One of these lies on each side of a flange where a pool hose swivels on its cleaner. From the end face of the HDPE body, a pocket 47 mm in bore runs 6 mm up to an ABS lip with a 39.2 mm eye; it holds both washers and the ABS hose spigot's flange, which is 46 mm across and 2.5 mm thick, with a 37.1 mm tail below and a 38.6 mm shank above. The lower washer must also seal, pressed down with up to 77 N by suction; the upper takes 150 N when the hose is pulled. The hose turns slowly but without end, in gritty water. That makes 120,000 pieces a year.

Two washers and the flange share 6 mm. At 1.5 mm each they leave 0.5 mm of end play, enough for the swivel to stay free with moulding tolerances and some grit.

The bore is 39.2 mm, 0.3 mm a side clear of the shank, and the outside is 46.6 mm, so the pocket centres the washer. The flange bears on about 455 mm², which makes the 150 N pull only 0.33 MPa. Acetal slides well on both ABS and HDPE without grease.

Both faces are plain and flat. Under suction the lower one simply lies shut on the body's end, so no separate seal is needed. To keep these faces clean, the injection mould is gated on the outer rim. The bore has a small chamfer at one edge.

CAD program (build123d, mm):

```python
"""Thrust washer. One each side of the spigot's flange. Suction presses the lower one shut, so that it is both bearing and seal; the upper takes the hose's tugs."""

from build123d import *

WASHER_T, WASHER_BORE, WASHER_D = 1.5, 39.2, 46.6


def outline(points, plane=Plane.XZ, corners=()):
    """A closed outline; corners lists (index, radius) of those that are rounded. On XZ it is a section to revolve."""
    with BuildSketch() as flat:
        with BuildLine():
            Polyline(points, close=True)
        make_face()
        for index, radius in corners:
            fillet(flat.vertices().sort_by_distance((*points[index], 0))[0], radius)
    return plane * flat.face()


def flat_ring(bore, diameter, height):
    return outline([(bore / 2 + 0.3, 0), (diameter / 2, 0), (diameter / 2, height), (bore / 2, height), (bore / 2, 0.3)])


with BuildPart() as washer:
    revolve(flat_ring(WASHER_BORE, WASHER_D, WASHER_T), Axis.Z)

result = washer.part
```
